A benchtop chiller pumps cold liquid to laboratory equipment through two ports on its top. This part carries the liquid through the top and holds the customer's hose elbow.

Heights are from the port's sealing seat.
- Seat: flat, with a 21.5 mm hole that runs on through a clamp to 12.9 mm below. A silicone gasket, 32.5 × 21 × 1.5 mm, lies on it, squeezed by 0.2 mm.
- Under the clamp: a G1/2 locknut, 6 mm high.
- Above: a swivel elbow with a G1/2 female thread 12 mm deep. Its lower edge stands at 12 mm; PTFE tape seals it.
- Below: a silicone hose, 12 mm bore, ends 24.7 mm down. Its 7 mm clip is centred 9 mm from that end.
- A spanner must hold the part from above while elbow and nut are tightened.
- Water and propylene glycol, -20 to 20 °C, 6 L/min, up to 0.9 bar. The elbow's own passage is 7.6 mm.
- 2,000 a year.

Three connections have to share one axis: an elbow above, a locknut below and a hose under that. One turned piece of stainless 304 does it without an internal joint, and resists wet glycol.

- The 33 mm flange presses on the gasket. Two flats, 30 mm apart, are milled on it for the spanner and still leave 4.25 mm of seat beside the hole.
- The upper thread ends 21 mm above the flange's underside, so 10.3 mm of it enters the elbow and it stops 1.7 mm short of the bottom. An 18 mm neck under this thread gives the tool a run-out.
- The lower thread reaches 23 mm down, 2.8 mm past the nut. It starts 6 mm below the flange, because the nut never comes higher.
- The hose tail is 12.7 mm, with a 13.5 mm bead beyond the clip that keeps the hose from sliding off.
- The 9 mm bore is wider than the elbow's passage. At 6 L/min the liquid moves at 100 cm³/s / 0.64 cm² = 1.6 m/s.

CAD program (OpenSCAD, mm):

```openscad
// Bulkhead. z = 0 is the flange's underside, 1.3 mm above the sealing seat.

$fn = 96;

PORT_FLANGE_D = 33;
PORT_FLANGE_T = 5;
G_HALF = 20.96;
PORT_TOP = 21;
PORT_THREAD = 23;
PORT_FLATS = 30;
BARB_D = 12.7;
BEAD_D = 13.5;
BORE = 9;
eps = 0.01;

r = G_HALF / 2;
f = PORT_FLANGE_D / 2;
t = PORT_FLANGE_T;
tip = -PORT_THREAD - 21;

// The end of a hose tail for 12 mm hose, from its shank to its tip.
function barb(tip) = [
    [BARB_D / 2, tip + 4.5],
    [BEAD_D / 2, tip + 3.5],
    [BEAD_D / 2, tip + 3],
    [BARB_D / 2 - 0.6, tip]
];

// G1/2 male at both sides of the flange
module body() {
    rotate_extrude()
        polygon(concat(
            [
                [BORE / 2, PORT_TOP],
                [r - 1.3, PORT_TOP],
                [r, PORT_TOP - 1.3],
                [r, t + 3],
                [9, t + 3],
                [9, t],
                [f - 0.5, t],
                [f, t - 0.5],
                [f, 0],
                [r, 0],
                [r, 1.3 - PORT_THREAD],
                [r - 1.3, -PORT_THREAD],
                [BARB_D / 2, -PORT_THREAD]
            ],
            barb(tip),
            [[BORE / 2, tip]]
        ));
}

difference() {
    body();

    // spanner flats
    for (side = [-1, 1])
        translate([side * (PORT_FLATS / 2 + 5), 0, t / 2])
            cube([10, PORT_FLANGE_D, t + 2 * eps], center = true);
}
```
